On a tracked robot, an M8 socket screw at each axle end has to clamp a wheel bearing without rubbing on anything that turns. This part goes under the screw's head, 9,600 times a year.

- Screw: M8, head 13 mm across, tightened to 18 N·m.
- Bearing: 12 mm bore, 32 mm outside. Its inner ring is about 18 mm across at the face and stands still; everything outside that turns.
- The wheel carries on 2.5 mm past the bearing's face, with a 26 mm opening round the part.
- Grit and splashed mud should be kept off the bearing's seal.
- At some places the same part clamps a flat plate over a 12.2 mm hole instead.

At 18 N·m the screw pulls about 11 kN. Under its 13 mm head that presses 148 MPa into the cap, which 6061-T6 bears with its yield near 276. So the cap is turned from aluminium bar, quick to cut at this number, and anodised.

A neck of 17 mm diameter and 1.5 mm length touches only the still inner ring. It also spans the 12.2 mm hole where the cap sits on a plate.

Beyond the neck the cap widens to 24 mm. This rim stands 1.5 mm off the bearing's face and leaves 1 mm all round inside the wheel's 26 mm opening, a narrow gap that keeps coarse grit off the seal without rubbing.

The total thickness is 4 mm, and the bore is 8.5 mm. The neck and hole are cut first, then the outer face and its chamfer after parting.

The model, in build123d:

```python
"""Axle cap."""

from build123d import *

RING_D = 17
CAP_D, CAP_T, CAP_NECK, CAP_BORE = 24, 4, 1.5, 8.5
LEAD_IN = 0.5


def outline(points, plane=Plane.XY):
    """A closed outline through (x, y) or (x, y, corner radius)."""
    with BuildSketch(plane) as sketch:
        with BuildLine():
            Polyline(*[p[:2] for p in points], close=True)
        make_face()
        for x, y, radius in (p for p in points if len(p) > 2):
            fillet(sketch.vertices().sort_by_distance((x, y, 0))[0], radius)
    return sketch.sketch


def half_section(points):
    """The section of a round piece, as (radius, z)."""
    return outline(points, Plane.XZ)


with BuildPart() as cap:
    revolve(half_section([(CAP_BORE / 2, 0), (RING_D / 2, 0), (RING_D / 2, CAP_NECK), (CAP_D / 2, CAP_NECK), (CAP_D / 2, CAP_T - LEAD_IN), (CAP_D / 2 - LEAD_IN, CAP_T), (CAP_BORE / 2, CAP_T)]))

result = cap.part
```
